- Datum: where the blade spindle's axis crosses the main shaft's axis, at the top of a micro helicopter. The part joins the two.
- Spindle: 1.99 mm, level, passing right through. It must float in two O-rings of 2 x 1 mm. Spacers 3 mm across close each side at 9.3 mm from the datum.
- Shaft: 3 mm, from below, up to 3.8 mm under the datum. Then comes a 2.4 mm spigot with a flat 0.7 mm from its axis and square to the cross bolt, ending 2 mm under the datum.
- A cross bolt of 1.6 mm passes through the shaft 7.2 mm under the datum, square to the spindle. It also clamps a bush of 2.3 mm on each side, with inner faces 4.4 mm apart.
- Torque up to 0.12 N m, lift 2.5 N. The blades' pull stays in the spindle.
- Price matters more than finish, at 20,000 a year.

The blades' pull never reaches this part, so a casting is strong enough. I die-cast it in A380, because milling it from bar costs five times as much. Only the shaft's bore, the cross hole and a small centre in the top are machined.

It is a T: a 6 mm barrel along the spindle and a 5 mm stem down the shaft. Each O-ring seat is 3.8 mm across and 0.9 mm deep, so the 1 mm ring is squeezed to about 0.9 mm both ways. Between the seats the bore narrows from 2.6 to 2.2 mm, which is draft for the slides and still leaves the spindle free.

The flatted pocket takes the spigot and brings both cross holes in line. Flats on the stem seat the bushes. At peak torque the bolt presses with 0.12 / 0.0037 = 32 N on a wall 0.69 mm thick, about 29 MPa.

An 11 mm button tops the hub, and the metal enters there.

CAD program (build123d, mm):

```python
"""Rotor hub."""

from build123d import *

HUB_Z = 86
DRAFT = 1
BOLT_HOLE = 1.65
LEAD_IN = 0.3
SHAFT_D = 3
SHAFT_FIT = 0.02
SHAFT_Z1 = 84
HEAD_PIN_Z = 78.8
SPIGOT_D = 2.4
SPIGOT_FLAT = 0.7
KEY_PLAY = 0.03
HUB_D, HUB_HALF, STEM_D, STEM_FLAT, STEM_Z0, STEM_Z1, BUTTON_D, BUTTON_Z, BUTTON_SPOT = 6, 9.3, 5, 2.2, 77, 81.2, 11, 92.6, 2
HUB_DRILL, HUB_DRILLED = 2.8, 5.9  # before the shaft's bore is reamed
DAMPER_SEAT = 3.8
DAMPER_DEPTH = 0.9
HUB_BORE = 2.6


def outline(plane, corners):
    """A polygon on the plane; a corner (a, b, r) is rounded."""
    with BuildSketch(plane) as sketch:
        area = sum(p[0] * q[1] - p[1] * q[0] for p, q in zip(corners, [*corners[1:], corners[0]]))
        Polygon(*[c[:2] for c in (corners if area > 0 else corners[::-1])], align=None)
        for c in corners:
            if len(c) > 2:
                fillet(sketch.vertices().sort_by_distance((c[0], c[1], 0))[0], c[2])
    return sketch.sketch


def discs(plane, d, *centres):
    with BuildSketch(plane) as sketch:
        with Locations(*(centres or [(0, 0)])):
            Circle(d / 2)
    return sketch.sketch


def panel(plane, a0, a1, b0, b1, r=0):
    return outline(plane, [(a, b, r) if r else (a, b) for a, b in ((a0, b0), (a1, b0), (a1, b1), (a0, b1))])


def level(z):
    return Plane.XY.offset(z)


def side_view(y):
    """Sketches in (x, z); extrudes toward -y."""
    return Plane.XZ.offset(-y)


def lead_in(at, into, d):
    """The chamfer at the mouth of a bore."""
    return Solid.make_cone(d / 2 + LEAD_IN, d / 2 - 0.05, LEAD_IN + 0.05, Plane(at, z_dir=into))


def d_hole(z, d, flat):
    """A round hole with a flat toward -y, for one of the shaft's ends."""
    with BuildSketch(level(z)) as hole:
        Circle(d / 2)
        add(panel(Plane.XY, -d, d, -flat - KEY_PLAY, d), mode=Mode.INTERSECT)
    return hole.sketch


def damper_core(s):
    """Half the section of a damper's seat, and of the bore in which the spindle floats."""
    floor = s * (HUB_HALF - DAMPER_DEPTH)
    return outline(Plane.XY, [(0, 0), (0, HUB_BORE / 2 - 0.2), (floor, HUB_BORE / 2), (floor, DAMPER_SEAT / 2), (s * HUB_HALF, DAMPER_SEAT / 2), (s * HUB_HALF, 0)])


def shaft_core():
    """The core in the hub's stem; its tip leaves the pocket for the shaft's spigot."""
    foot = STEM_Z0 - HUB_Z
    with BuildPart() as core:
        extrude(d_hole(foot, SPIGOT_D + 2 * KEY_PLAY, SPIGOT_FLAT), SHAFT_Z1 - STEM_Z0)
        extrude(discs(level(foot), HUB_DRILL - 0.1), HUB_DRILLED - 0.3, taper=DRAFT)
    return core.part


def hub_body():
    """The hub as it is cast; origin on the spindle's axis, which is x."""
    r, top, foot, step = HUB_D / 2, BUTTON_Z - HUB_Z, STEM_Z0 - HUB_Z, STEM_Z1 - HUB_Z
    with BuildPart() as hub:
        revolve(outline(Plane.XY, [(-HUB_HALF, 0), (-HUB_HALF, r), (-4, r), (-2.5, r + 0.3), (2.5, r + 0.3), (4, r), (HUB_HALF, r), (HUB_HALF, 0)]), Axis.X)
        revolve(outline(Plane.XZ, [(0, foot), (STEM_D / 2, foot), (STEM_D / 2, step), (2.8, step), (2.8, 0), (1.8, 2.6), (1.8, top - 2), (BUTTON_D / 2, top - 1.7, 0.3), (BUTTON_D / 2, top - 0.6, 0.4), (2, top), (0, top)]), Axis.Z)
        for s in (1, -1):
            revolve(damper_core(s), Axis.X, mode=Mode.SUBTRACT)
            extrude(panel(side_view(s * STEM_FLAT), -r, r, foot, step), -s, mode=Mode.SUBTRACT)  # seats of the bushes that the cross bolt clamps
        add(shaft_core(), mode=Mode.SUBTRACT)
    return hub.part


foot, bore, drill = STEM_Z0 - HUB_Z, (SHAFT_D + SHAFT_FIT) / 2, HUB_DRILL / 2
end, top, spot = foot + HUB_DRILLED, BUTTON_Z - HUB_Z, BUTTON_SPOT / 2
with BuildPart() as hub:
    add(hub_body())
    revolve(outline(Plane.XZ, [(0, foot), (bore, foot), (bore, end - 0.5), (drill, end - 0.5), (drill, end), (0, end + 0.6 * drill)]), Axis.Z, mode=Mode.SUBTRACT)
    add(lead_in((0, 0, foot), (0, 0, 1), SHAFT_D), mode=Mode.SUBTRACT)
    extrude(discs(side_view(0), BOLT_HOLE, (0, HEAD_PIN_Z - HUB_Z)), HUB_D / 2, both=True, mode=Mode.SUBTRACT)
    revolve(outline(Plane.XZ, [(0, top), (spot, top), (spot, top - 0.2), (0, top - 0.2 - 0.6 * spot)]), Axis.Z, mode=Mode.SUBTRACT)  # the button's centre

result = hub.part
```
